- Closes the base drum of a desktop robot and carries its turntable bearing, turn motor and home switch. Datum: turning axis, drum rim at z 0, motor toward +x.
- Drum: 114 mm outside, 96.4 between its screw pillars. Four M3 screws come up at radius 52.5, at 45 degrees to x.
- Bearing 60 x 78 x 10, from z -4 to 6. A ring clamps its outer race from below, with four M3 screws at radius 43.5, at the same angles.
- Motor: 42.3 square, shaft up, face at z 5, axis at x 64; pilot 22, M3 holes on a 31 square. It must shift 0.5 mm each way to set the gear mesh.
- Switch: stands at z 9, radius 70.5, 35 degrees from the motor. Two M2 screws 9.5 apart, adjustable 0.8 mm each way radially.
- Turning parts pass at z 9.6. The lowest is a lug at radius 51, which ends the turn each way against the head of an inner motor screw; these two heads stand on the lid, up to z 11.
- Loads: 17 N down, up to 10 N m tilting, 30 N at the gear teeth.
- 100 a year, indoors.

Bearing, motor and switch must keep their places to each other, so one piece holds all three. At 100 a year I print it in PETG, top down. The motor bracket then lies on the bed and the bearing seat stands upright and round.

The seat is 78.1 mm across, with a 3 mm lip above the race. It ends 0.3 mm short of the race's lower face, so the clamp ring presses on the bearing and not on the lid. A 96 mm boss under the lid gives the seat its depth and fits between the drum's pillars.

The motor hangs under a 4 mm bracket with 1 mm slots for the mesh. Its pocket leaves 3.2 mm of wall beside the bearing. That wall's motor side lies at x 42.25, 0.6 mm from the motor, which leaves room for the 0.5 mm shift. With the 0.4 mm that the motor has at its flanks, the wall would be 3.4 mm thick, but the motor would meet it 0.1 short of the shift it needs. The 30 mm hole passes pilot and pinion. The switch has its own ledge, with radial slots. The ring's and the drum's screws go into melted-in inserts from below, so none of them comes out under the turning parts.

The model, in FreeCAD:

```python
"""Drum lid. Carries the bearing, the turn motor and the turn switch; z = 0 lies on the drum."""

import math

import FreeCAD as App
import Part
from FreeCAD import Vector

CLEAR = {2: 2.3, 2.9: 3.2, 3: 3.4, 3.9: 4.4, 4: 4.5, 5: 5.5}
LEAD_IN = 0.5
PLATE_T = 20
TURN = 25  # degrees from x to the turntable's zero position
MOTOR_S = 42.3
MOTOR_PITCH = 31
MOTOR_HOLES = [(x * MOTOR_PITCH / 2, y * MOTOR_PITCH / 2) for x in (-1, 1) for y in (-1, 1)]
DRUM_H = 46
PILLAR_R = 52.5
LID_D, LID_T, LID_BOSS_D = 116, 9, 96
BRACKET_W, BRACKET_T, BRACKET_END, BRACKET_HOLE = 50, 4, 91, 30
LID_Z = PLATE_T + DRUM_H
LID_TOP = LID_Z + LID_T
BEARING_OD = 78
BEARING_B = 10
BEARING_LIP, BEARING_SHOULDER, BEARING_FIT = 3, 2.3, 0.1
BEARING_Z = LID_TOP - BEARING_LIP - BEARING_B
RING_NIP = 0.3
RING_SCREW_R = 43.5
MODULE = 1
GEAR_TEETH = 112
PINION_TEETH = 16
CENTRES = MODULE * (GEAR_TEETH + PINION_TEETH) / 2
TURN_RANGE = (-130, 80)  # degrees from the zero position to each end of the turn
MESH_SLOT = 1  # the turn motor slides in it to set the backlash
TURN_FLAG_ANGLE = 140
SWITCH_PITCH = 9.5
TURN_SWITCH_R, TURN_SWITCH_ANGLE, TURN_SWITCH_SLOT = 70.5, TURN + TURN_FLAG_ANGLE + TURN_RANGE[0], 1.6
UP = Vector(0, 0, 1)


def polar(r, angle):
    return (r * math.cos(math.radians(angle)), r * math.sin(math.radians(angle)))


def corners(r):
    return [polar(r, 45 + 90 * k) for k in range(4)]


def block(x0, x1, y0, y1, z0, z1):
    return Part.makeBox(x1 - x0, y1 - y0, z1 - z0, Vector(x0, y0, z0))


def rounded_block(x0, x1, y0, y1, z0, z1, r):
    """Block with its upright edges rounded."""
    box = block(x0, x1, y0, y1, z0, z1)
    upright = [e for e in box.Edges if e.BoundBox.ZLength > (z1 - z0) / 2]
    return box.makeFillet(r, upright)


def disc(d, z0, z1, spot=(0, 0)):
    return Part.makeCylinder(d / 2, z1 - z0, Vector(spot[0], spot[1], z0))


def holes(d, depth, starts):
    return [Part.makeCylinder(d / 2, depth, p) for p in starts]


def slots(d, length, z0, z1, spots):
    """Upright holes, drawn out along x."""
    r, h = d / 2, length / 2
    solids = []
    for x, y in spots:
        a, b = Vector(x - h, y - r, z0), Vector(x + h, y - r, z0)
        c, e = Vector(x + h, y + r, z0), Vector(x - h, y + r, z0)
        section = Part.Wire([
            Part.LineSegment(a, b).toShape(),
            Part.Arc(b, Vector(x + h + r, y, z0), c).toShape(),
            Part.LineSegment(c, e).toShape(),
            Part.Arc(e, Vector(x - h - r, y, z0), a).toShape(),
        ])
        solids.append(Part.Face(section).extrude(Vector(0, 0, z1 - z0)))
    return solids


def countersink(d, start, down_to):
    """Cone of 90 degrees, d across at the face."""
    return Part.makeCone(d / 2, down_to / 2, (d - down_to) / 2, start)


def mouth(d, start):
    """Lead-in of a round hole."""
    return countersink(d + 2 * LEAD_IN, start, d - LEAD_IN)


def insert_holes(m, depth, starts):
    return holes(m + 1, depth, starts)


def level(spots, z):
    return [Vector(x, y, z) for x, y in spots]


foot, side = BEARING_Z - LID_Z + RING_NIP, MOTOR_S / 2 + 0.4
bracket = rounded_block(0, BRACKET_END, -BRACKET_W / 2, BRACKET_W / 2, LID_T - BRACKET_T, LID_T, 2)

# ledge with slots that set the switch
ledge_end = TURN_SWITCH_R + 4.5
ledge = rounded_block(ledge_end - 24, ledge_end, -9, 9, LID_T - BRACKET_T, LID_T, 2)
switch_spots = [(TURN_SWITCH_R, y * SWITCH_PITCH / 2) for y in (-1, 1)]
ledge = ledge.cut(slots(CLEAR[2], TURN_SWITCH_SLOT, LID_T - BRACKET_T, LID_T, switch_spots))
ledge.rotate(Vector(0, 0, 0), UP, TURN_SWITCH_ANGLE)

lid = disc(LID_D, 0, LID_T)
lid = lid.fuse(disc(LID_BOSS_D, foot, 0))
lid = lid.fuse(bracket).removeSplitter()
lid = lid.fuse(ledge).removeSplitter()
lid = lid.cut(block(CENTRES - MOTOR_S / 2 - MESH_SLOT / 2 - 0.1, CENTRES + side, -side, side, foot, LID_T - BRACKET_T))  # the motor slides toward the bearing
lid = lid.cut(disc(BEARING_OD + BEARING_FIT, foot, LID_T - BEARING_LIP))
lid = lid.cut(mouth(BEARING_OD, Vector(0, 0, foot)))
lid = lid.cut(disc(BEARING_OD - 2 * BEARING_SHOULDER, 0, LID_T))
lid = lid.cut(disc(BRACKET_HOLE, LID_T - BRACKET_T, LID_T, (CENTRES, 0)))
lid = lid.cut(slots(CLEAR[3], MESH_SLOT, LID_T - BRACKET_T, LID_T, [(CENTRES + x, y) for x, y in MOTOR_HOLES]))
lid = lid.cut(insert_holes(3, 6, level(corners(PILLAR_R), 0)))
lid = lid.cut(insert_holes(3, 7, level(corners(RING_SCREW_R), foot)))

result = lid.removeSplitter()
Part.show(result)
```
